A robot's turret must turn 185° each way and then meet solid metal within another 2°; a sliding block between its striker and the base makes that possible. The block runs on two level rods, 28 across and 48 apart, set square to the radius at 287 mm from the turret's axis; from the rods' centre height, the base's track lies 23 below, and the striker, 30 wide and reaching out to radius 294, passes 23 above, with the turret's body above 41. Crush sleeves with rubber rings on the rods leave 178 mm free between them, the force reaches 94 kN in a runaway, and one is needed for each of 200 robots a year.

Width sets the angle. A body 66 mm wide leaves (178 - 66)/2 = 56 mm of slide each way. With a nose 24 wide and the striker's 30, the striker's middle then gets 56 - 12 - 15 = 29 mm past centre, and 29 mm at 287 is 5.8°: the turret comes up against the sleeves at 185.8°.

The nose rises to 37, so it overlaps the striker by 14 mm and stays 4 mm below the turret. It is 50 x 24 mm at its root. 94 kN acting 11 mm above that gives 215 MPa in bending, which C45 bears and plain mild steel barely would. Milled shoulders at 19 let the striker pass over the rest.

I saw the block from flat bar, mill it and bore it 28.25, loose enough to slide when dirty. It rides 2 mm clear of the track, so only the rods guide it.

CAD program (build123d, mm):

```python
"""Stop dog."""

import math
from types import SimpleNamespace as Sizes
from typing import NamedTuple
from build123d import *

def facing(origin, z, x=None):
    """A frame at origin whose z points the given way."""
    return Location(Plane(origin, x_dir=x or ((1, 0, 0) if abs(z[0]) < 0.9 else (0, 1, 0)), z_dir=z))


LEFT = (0, 1, 0)
ON_FLOOR = (Align.CENTER, Align.CENTER, Align.MIN)
STOCK = 3  # on the machined faces of castings
LEAD_IN = 0.5
SEAL_ANGLE = 20  # of the longer lead-in over which a seal or a cable passes
SEAL_SLOPE = math.tan(math.radians(SEAL_ANGLE))
STOP_Z = 133
STOP_ROD = 28
STOP_RODS = (-24, 24)
STOP_TRACK = 110
STOP_CHEEK = (96, 153)
STOP_INSIDE = 165
STOP_BUFFER, DOG_TRAVEL, DOG_LONG, DOG_NOSE, DOG_TOP = Sizes(outer=33.7, wall=2.6, length=74), 56, 90, (50, 24), 170  # the dog's nose rises far enough to overlap the striker
CUSHION = Sizes(bore=27.5, outer=34, thick=2)  # stretched on the rod before each sleeve: it cushions the thrown dog, and keeps the sleeve at its cheek
DOG_WIDE = 2 * (STOP_INSIDE - STOP_BUFFER.length - CUSHION.thick - DOG_TRAVEL)


class Seat(NamedTuple):
    """A round face at z = 0 with bores (diameter, depth) below it; the cut begins at rise. sealed is the bore that an O-ring enters, and the length of its lead-in."""
    name: str
    at: Location
    face: float = 0
    bores: tuple = ()
    rise: float = 2 * STOCK
    sealed: tuple = (0, 0)


class Flat(NamedTuple):
    """A face at z = 0, milled over a length and a width."""
    name: str
    at: Location
    length: float
    width: float
    rise: float = 2 * STOCK
    corner: float = 0


class Holes(NamedTuple):
    """Holes from z = 0 down: plain, reamed, tapped to a depth, or with a flat sink (diameter, depth)."""
    name: str
    at: Location
    points: list
    d: float
    depth: float
    thread: float = 0
    pitch: float = 0
    sink: tuple = ()
    reamed: bool = False
    rise: float = 0

    @property
    def drill(self):
        return round(self.d - self.pitch + 0.001, 1)


def turned(profile):
    """The solid of a profile of (radius, z) points."""
    with BuildPart() as solid:
        with BuildSketch(Plane.XZ):
            Polygon(*profile, align=None)
        revolve(axis=Axis.Z)
    return solid.part


def lead_ins(seat):
    """For each bore of a seat, whether its mouth lies in a machined face and is chamfered."""
    tops, wider = [0, *(depth for _, depth in seat.bores)], [seat.face, *(d for d, _ in seat.bores)]
    return [outer - d >= 8 and depth - top >= 3 for (d, depth), top, outer in zip(seat.bores, tops, wider)]


def cutters(features):
    """The metal that the features take away."""
    solids = []
    for f in features:
        if isinstance(f, Flat):
            outline = Face.make_rect(f.length, f.width)
            solids.append(f.at * Solid.extrude(outline.fillet_2d(f.corner, outline.vertices()) if f.corner else outline, (0, 0, f.rise)))
        elif isinstance(f, Seat):
            profile, z = [(0, f.rise), *([(f.face / 2, f.rise), (f.face / 2, 0)] if f.face else [])], 0 if f.face else f.rise
            for (d, depth), lead in zip(f.bores, lead_ins(f)):
                wide, long = (SEAL_SLOPE * f.sealed[1], f.sealed[1]) if d == f.sealed[0] else (LEAD_IN, LEAD_IN)
                profile += [(d / 2 + wide, z), (d / 2, z - long)] if lead else [(d / 2, z)]
                profile.append((d / 2, z := -depth))
            solids.append(f.at * turned([*profile, (0, z)]))
        else:
            r = f.drill / 2
            mouth = [(f.sink[0] / 2, f.rise), (f.sink[0] / 2, -f.sink[1]), (f.d / 2, -f.sink[1])] if f.sink else [(f.d / 2, f.rise)]
            thread = [(f.d / 2, -f.thread), (r, -f.thread)] if f.thread else []
            hole = turned([(0, f.rise), *mouth, *thread, (r, -f.depth), (0, -f.depth - 0.6 * r)])
            solids += [f.at * Pos(x, y) * hole for x, y in f.points]
    return solids


DOG_LOW, DOG_SHOULDER = STOP_TRACK + 2 - STOP_Z, STOP_CHEEK[1] - 1 - STOP_Z


def stop_dog_features():
    (long, wide), rise = DOG_NOSE, DOG_TOP - STOP_Z - DOG_SHOULDER + STOCK + 1
    return [Flat("top", Pos(0, 0, DOG_TOP - STOP_Z), long + 4, wide + 4, STOCK + 1),
            *(Flat("shoulder", Pos(0, side * (wide / 2 + 13), DOG_SHOULDER), DOG_LONG + 4, 26, rise) for side in (-1, 1)),
            *(Flat("shoulder", Pos(side * (long / 2 + 13), 0, DOG_SHOULDER), 26, wide + 4, rise) for side in (-1, 1)),
            Holes("rod bores", facing((0, DOG_WIDE / 2, 0), LEFT), [(x, 0) for x in STOP_RODS], STOP_ROD + 0.25, DOG_WIDE + 1)]


with BuildPart() as dog:
    with Locations((0, 0, DOG_LOW)):
        Box(DOG_LONG, DOG_WIDE, DOG_TOP - STOP_Z - DOG_LOW, align=ON_FLOOR)
    add(cutters(stop_dog_features()), mode=Mode.SUBTRACT)

result = dog.part
```
